- Metal end of a draw-out fuse cartridge in a 10 kV oil transformer; the same part serves both ends. 1,800 a year.
- Datum: the cartridge's end face. The whole cartridge is 110 mm long.
- Holder: a sprung fork 18 mm wide grips at a diameter of 19 mm, centred 15 mm from the datum. The holder's bore is at least 20.1 mm there.
- The cartridge slides through the forks lengthwise, both ways, on an insulated stick.
- Insulating tube: 16 mm outside, 8 mm bore, beginning 18 mm from the datum.
- Fuse link: 6.2 mm across, with a head 8.2 mm across at one end only. The head lies between 9 and 14 mm from the datum.
- An M10 stud or vented plug enters 9 mm and presses on the link's end.
- Current: 28.9 A, and up to 2.5 kA while the link clears; hot oil.

The ferrule passes current from a sprung fork to the fuse link, and has to slide through the forks without catching.

- **Material:** brass C360 turns and threads quickly at 1,800 a year. Silver, 5 µm thick, keeps the contact good in oil.
- **Outside:** 19 mm across and 30 mm long. The full diameter runs from 4 to 26 mm, so the 18 mm fork has 2 mm to spare at each side.
- **Ramps:** the nose narrows to 15 mm and the inner end to 17.5 mm, each over 4 mm. They spread the forks whichever end leads.
- **Link seat:** M10 is cut 11 mm deep, followed by an 8.5 mm bore to 14 mm. There the stud clamps the link's head. A 6.5 mm bore lets the link through, so one ferrule fits both ends.
- **Tube socket:** 16.1 mm across and 12 mm deep, with 0.1 mm for glue. The wall round it is 1.45 mm, thinning to 0.7 mm at the mouth.

CAD program (CadQuery, mm):

```python
"""Cartridge ferrule."""

import cadquery as cq

GLUE_PLAY = 0.1  # on the diameter, round the glued tube
CARTRIDGE_D = 19
FERRULE_L, FERRULE_RAMP, FERRULE_NOSE_D, FERRULE_MOUTH_D, FERRULE_SOCKET_L = 30, 4, 15, 17.5, 12
FERRULE_THREAD_L, FERRULE_SEAT, FERRULE_SEAT_D, FERRULE_BORE = 11, 14, 8.5, 6.5
STICK_D = 16


def make_cartridge_ferrule():
    """The holder's fork grips its outside; the stud or plug in its M10 bears on an end of the link."""
    r = CARTRIDGE_D / 2
    part = (
        cq.Workplane("XZ")
        .polyline([
            (0, 0),
            (FERRULE_NOSE_D / 2, 0),
            (r, FERRULE_RAMP),
            (r, FERRULE_L - FERRULE_RAMP),
            (FERRULE_MOUTH_D / 2, FERRULE_L),
            (0, FERRULE_L),
        ])
        .close()
        .revolve(360, (0, 0), (0, 1))
    )
    for d, depth in ((10, FERRULE_THREAD_L), (FERRULE_SEAT_D, FERRULE_SEAT), (FERRULE_BORE, FERRULE_L)):
        part = part.cut(cq.Workplane("XY").circle(d / 2).extrude(depth))
    socket = (
        cq.Workplane("XY", origin=(0, 0, FERRULE_L))
        .circle((STICK_D + GLUE_PLAY) / 2)
        .extrude(-FERRULE_SOCKET_L)
    )
    return part.cut(socket)


result = make_cartridge_ferrule()
```
